An encoder rides on the end of a motor's shaft, and this part must stop its body from turning while letting it follow the shaft's small run-out and axial play. It lies on the flat rear face of a housing with a 59 mm square opening, where M3 screws with 7 mm washers enter at (±33.5, 0) mm from the axis; the encoder's two pads, 7 mm across with M3 threads, rest on its other side at (0, ±24.5) mm. The encoder must be adjustable by at least 4 degrees either way about the axis, the shaft passes through at under 10 mm across, the place is dry but warm, and 20,000 are needed a year.

Stiff about the axis and soft along it: a thin flat sheet with narrow leaves does both. Hard stainless 301 strip, 0.4 mm thick, bends many times without setting, and a progressive die cuts the whole shape flat.

The leaves form a 49 mm square, so they lie over the housing's opening and can move. Each is 1 mm wide and about 18 mm long. Two sides carry the encoder's pads at their middles, and the other two the ears for the housing. Turning the encoder loads the leaves in their own plane, where they are stiff, while axial play only bends them through their thickness. A ring, joined to the corners by 4 mm spokes, keeps the square from skewing.

The ears have slots with 6 mm of travel. At 33.5 mm radius that is 5 degrees either way. Stiffness is estimated at 2,400 N m/rad and needs a test.

The part in build123d (millimetres):

```python
"""Torque support."""

import math
from build123d import *

CLEARANCE = {2.5: 2.9, 3: 3.4, 4: 4.5, 5: 5.5}
SUPPORT_T, SUPPORT_BORE, SUPPORT_RING_D, SUPPORT_INNER, SUPPORT_OUTER, SUPPORT_EAR_R = 0.4, 22, 39, 49, 67, 3.8
LEAF_W, SPOKE_W = 1, 4
SUPPORT_SETTING = 6  # slots in the ears turn the encoder 5 degrees either way, to trim the commutation
PAD_D = 7


def polar(radius, angle):
    return radius * math.cos(math.radians(angle)), radius * math.sin(math.radians(angle))


def around(point, count=4):
    """A point and its copies at even turns about the axis."""
    return [polar(math.hypot(*point), math.degrees(math.atan2(point[1], point[0])) + 360 * k / count) for k in range(count)]


SUPPORT_SCREWS, PADS = around((SUPPORT_OUTER / 2, 0), 2), around((0, SUPPORT_INNER / 2), 2)


def support_outline():
    with BuildSketch() as outline:
        Rectangle(SUPPORT_INNER + LEAF_W, SUPPORT_INNER + LEAF_W)
        Rectangle(SUPPORT_OUTER, PAD_D)
        Rectangle(PAD_D, SUPPORT_INNER + PAD_D)
        with Locations(SUPPORT_SCREWS):
            Rectangle(2 * SUPPORT_EAR_R, SUPPORT_SETTING + 2 * SUPPORT_EAR_R)
        fillet(outline.vertices(), 1)
    return outline.sketch


def support_slots():
    """They leave a square of eight leaves, whose corners a ring ties together: 2,400 N m/rad in torsion, 60 N/mm across the shaft, and soft along it."""
    with BuildSketch() as slots:
        Rectangle(SUPPORT_INNER - LEAF_W, SUPPORT_INNER - LEAF_W)
        with Locations(Rot(Z=45)):
            Circle(SUPPORT_RING_D / 2, mode=Mode.SUBTRACT)
        with Locations(Rot(Z=45), Rot(Z=-45)):
            Rectangle(2 * SUPPORT_INNER, SPOKE_W, mode=Mode.SUBTRACT)
        with Locations(PADS):
            Rectangle(PAD_D, PAD_D, mode=Mode.SUBTRACT)
        fillet(slots.vertices(), 0.6)
    return slots.sketch


with BuildPart() as support:
    with BuildSketch():
        add(support_outline())
        Circle(SUPPORT_BORE / 2, mode=Mode.SUBTRACT)
        add(support_slots(), mode=Mode.SUBTRACT)
        with Locations(SUPPORT_SCREWS):
            SlotCenterToCenter(SUPPORT_SETTING, CLEARANCE[3], rotation=90, mode=Mode.SUBTRACT)
        with Locations(PADS):
            Circle(CLEARANCE[3] / 2, mode=Mode.SUBTRACT)
    extrude(amount=SUPPORT_T)

result = support.part
```
